A shaker's table of 8.4 kg, carrying anything from nothing to 11 kg and usually about 6 kg, circles with a radius of 9.525 mm on three cranks, one of them on the drive shaft, at up to 400 rpm, and this part must balance it at that usual load. It turns with the shaft on the flat lower face of a 204 mm pulley, on the side away from the crank pin, where two M8 threads lie 45 mm from the axis toward that side and 45 mm to left and right. The shaft's end screw and its 24 mm washer at the pulley's centre must stay within reach of a tool; a radius of 200 mm round the axis and 40 mm below the pulley are free, the space is dry, and 400 a year are needed. The table's circle is centred 90 mm in front of the drive shaft's axis, and with the usual load its centre of mass lies about 150 mm above the pulley's lower face. The whole shaker weighs 122 kg and stands on feet 554 mm apart.

The moment to balance is (8.4 + 6) × 9.525 = 137 kg mm.

A half ring cut from 20 mm steel plate gives it: 7.85e-6 × 20 × 2/3 × (110³ − 25³) = 138 kg mm, less 1 for the screw holes. Steel is cheap and dense, and a flat outline needs only laser cutting and two drilled holes. Zinc plating keeps off rust.

The outer radius of 110 mm puts the mass far out, where it counts most. The inner radius of 25 mm leaves the end screw and its washer open, and costs only 25³ / 110³ = 1.2% of the moment.

Two 9 mm holes pass the M8 screws. At 400 rpm the weight pulls outward with 0.137 × 41.9² = 240 N.

A fixed weight is right at one load only. With the table empty, 57 kg mm remain, or 100 N at 400 rpm; with 11 kg on it, 48 kg mm remain, or 84 N.

Even at the usual load only the forces cancel, since the weight turns about 160 mm below the table's centre of mass and 90 mm behind it. At 400 rpm a rocking moment of 240 × 0.16 = 38 N m and a twist of up to 240 × 0.09 = 22 N m remain. The rocking doesn't tip the shaker, which would take about 122 × 9.81 × 0.277 = 330 N m.

CAD program (build123d, mm):

```python
"""Counterweight."""

from build123d import *

UP = (0, 0, 1)
SIDES = (-1, 1)
CUT = Mode.SUBTRACT
WEIGHT_R, WEIGHT_T = (25, 110), 20  # 137 kg mm: it balances the 8.4 kg table with 6 kg on it, its usual load
WEIGHT_HOLES = [(-45, s * 45, 0) for s in SIDES]


def on(point, way=UP):
    """The place at a point whose z runs along a way."""
    return Plane(point, z_dir=way).location


def holes(d, points, way=UP, reach=12):
    """Holes that reach to both sides of their points."""
    with Locations(*[on(p, way) for p in points]):
        Cylinder(d / 2, 2 * reach, mode=CUT)


with BuildPart() as part:
    with BuildSketch():
        Circle(WEIGHT_R[1])
        Circle(WEIGHT_R[0], mode=CUT)
        split(bisect_by=Plane.YZ, keep=Keep.BOTTOM)
    extrude(amount=WEIGHT_T)
    holes(9, WEIGHT_HOLES, reach=WEIGHT_T)

result = part.part
```
